- Front wheel of a toy car, for looks: it turns freely but must hang clear of the floor.
- Datum: the end face of the arm's bearing boss, outward. The floor is 15.5 mm below the axle.
- Axle: a 2 mm steel pin that turns with the wheel. Its head lies behind the boss and its tip reaches 4.6 mm out. The wheel must hold it and set the end play.
- A spoked cover, 23.9 mm across with a rim about 2.8 mm deep, sits in the outer side.
- Bodywork leaves a radius of 17.4 mm round the axle, and 12 mm outward.
- Load: 5 N at the rim, when the car tips or is handled.
- Indoors, on smooth floors. 400,000 a year.

The wheel hardly ever touches the ground, so it needs no rubber. I mould rim, hub and tread in black ABS as one part. A radius of 14 mm leaves 1.5 mm to the floor and 3.4 mm to the body.

The wheel is 8 mm wide. A recess 24 mm across and 2.6 mm deep takes the spoked cover. Behind it a web of 1.4 mm joins the rim to a hub 5 mm across, so there is no thick section to sink.

The hub's bore is 1.97 mm, for a press on the pin, and closed at 4.4 mm. The pin bottoms there, which leaves the wheel 0.2 mm off the boss without a gauge. A closed bore also keeps the pin from pushing the cover off.

For a tyre's look, 30 cross grooves, 0.45 mm deep, run into each shoulder of the tread. A plain band of 2.2 mm stays in the middle, where the mould can part.

The model, in CadQuery:

```python
"""Front wheel, about z from its inner face, which lies 0.2 mm outward of the boss's end face; +z points outward."""

import cadquery as cq

PRESS = 0.03
PIN_D = 2
LEAD_IN = 0.3
FRONT_R = 14
FRONT_WIDTH = 8
FACE_R = 12
FACE_DEPTH = 2.6


def bore(d, deep, lead=LEAD_IN):
    """A hole with a lead-in at its mouth."""
    rim = [(0, 0), (d / 2 + lead, 0), (d / 2, lead), (d / 2, deep), (0, deep)]
    return cq.Workplane("XZ").polyline(rim).close().revolve(360, (0, 0), (0, 1))


TREAD_RIBS = 30


def wheel(rim, width, hub_depth, axle=PIN_D):
    web = width - FACE_DEPTH
    profile = [
        (0, 0),
        (axle / 2 + 1.5, 0),
        (axle / 2 + 1.6, web - 1.4),
        (rim[0][0] - 1.5, web - 1.4),
        (rim[0][0] - 1.4, 0),
        *rim[1:],
        (FACE_R + 0.3, width),
        (FACE_R, width - 0.3),
        (FACE_R, web),
        (0, web),
    ]
    return (
        cq.Workplane("XZ")
        .polyline(profile)
        .close()
        .revolve(360, (0, 0), (0, 1))
        .cut(bore(axle - PRESS, hub_depth))
    )


def tread(body, r, z0, z1, deep):
    """Cross grooves in both shoulders of a tread."""
    middle = (z0 + z1) / 2
    outline = [(-deep, -0.4), (1, -0.8), (1, 0.8), (-deep, 0.4)]
    for a, b in ((z0 - 1, middle - 1.1), (middle + 1.1, z1 + 1)):
        groove = cq.Workplane("XY", origin=(0, 0, a)).polyline(outline).close().extrude(b - a).val()
        grooves = (
            cq.Workplane("XY")
            .polarArray(r, 0, 360, TREAD_RIBS)
            .eachpoint(lambda loc: groove.moved(loc))
        )
        body = body.cut(grooves)
    return body


r, w = FRONT_R, FRONT_WIDTH
rim = [(r - 0.3, 0), (r - 0.5, 0), (r - 0.1, 0.5), (r, w / 2), (r - 0.1, w - 0.5), (r - 0.6, w)]

result = tread(wheel(rim, w, w - FACE_DEPTH - 1), r, 0, w, 0.45)
```
